Where two steel posts rise through the roof of a cart's electrics bay, spilt gel and disinfectant must not run down into the bay. The posts measure 57.15 × 25.4 mm with 6 mm corners, their centres 95 mm to either side of a common midpoint, in openings 1 mm larger all round; sheet covers 1.5 mm thick form a box 60.2 × 224 mm about the same midpoint and end 1.3 mm above the roof, and inside that box three cable grommets with 23 mm flanges, centred 45 mm to one side and 40 and 64 mm to the other, at most 5 mm off the posts' centreline, must stay free. The seal is fitted from above before the covers, and 200 are needed a year.

Two leaks meet here, round the posts and under the covers, and one flat piece is meant to close both. Cut to the posts' own size and laid loose, it would close neither surely, so it is cut to hug the posts and is stuck to the roof. It is laser-cut from 2 mm closed-cell foam, which takes up no liquid and needs no cutting die at this volume.

The covers' edges press it down to 1.3 mm, a squeeze of 35 %. The outline reaches 2 mm beyond the covers all round, so their thin walls land on foam even when they sit slightly off. In front of and behind each post, though, the roof's opening reaches under the cover: only 0.5 mm of the 1.5 mm wall stands over the roof, and none if the post sits 0.5 mm off the middle of its opening. There the foam gives way into the gap instead of being squeezed. It therefore has an adhesive back and is stuck to the roof; the liner, slit beforehand from each post opening to the outer edge so that it comes away from the posts, is peeled off when the gasket hangs just above it. At least 2 mm of the foam's width is then stuck down outside the opening, and what creeps over it meets foam that hugs the post.

With post openings at the posts' own size, the foam would bridge the 1 mm gap in the roof but only touch the steel, and a post 0.5 mm under size would leave a slit. They are cut 1 mm smaller each way, 56.15 × 24.4 mm with 5.5 mm corners, so that the foam is stretched on and hugs the posts. They are closed outlines. The gasket is threaded down over the post tops and has no joint to leak.

A window of 49 × 155 mm in the middle leaves the three grommets free, the outermost by 1.8 mm as cut, and by 1.3 mm once the post has pushed the foam 0.5 mm toward it. Strips 7.5 mm wide remain at front and back, and 5.5 mm between window and post openings.

The model, in FreeCAD:

```python
"""Post gasket. It hugs both posts, and the covers' edges press on it.

The posts' midpoint lies at x = POST_X, y = 0, with the posts apart along y; the underside, which has the adhesive, lies on z = 0.
"""

import FreeCAD as App
import Part
from FreeCAD import Vector

REAR_X = 315
REAR_HALF = 112
COVER_T = 1.52
POST = (57.15, 25.4)
POST_Y = 95
POST_X = REAR_X + COVER_T + POST[0] / 2
REAR_BACK = 2 * POST_X - REAR_X
GASKET_T = 2
SIDES = (-1, 1)
POST_R = 6
POST_GRIP = 0.5  # the openings are this much smaller than the posts all round, so that the foam is stretched on


def rounded_plate(y, length, width, radius):
    """A plate as thick as the gasket, centred on (POST_X, y), with rounded corners."""
    plate = Part.makeBox(length, width, GASKET_T, Vector(POST_X - length / 2, y - width / 2, 0))
    corners = [e for e in plate.Edges if e.BoundBox.ZLength > GASKET_T / 2]
    return plate.makeFillet(radius, corners)


def post_sections(play):
    return [
        rounded_plate(side * POST_Y, POST[0] + 2 * play, POST[1] + 2 * play, POST_R + play)
        for side in SIDES
    ]


lap = 2
part = rounded_plate(0, REAR_BACK - REAR_X + 2 * lap, 2 * (REAR_HALF + lap), 5)
part = part.cut(rounded_plate(0, POST[0] - 8, 2 * POST_Y - POST[1] - 10, 3))
for post in post_sections(-POST_GRIP):
    part = part.cut(post)

result = part
Part.show(result)
```
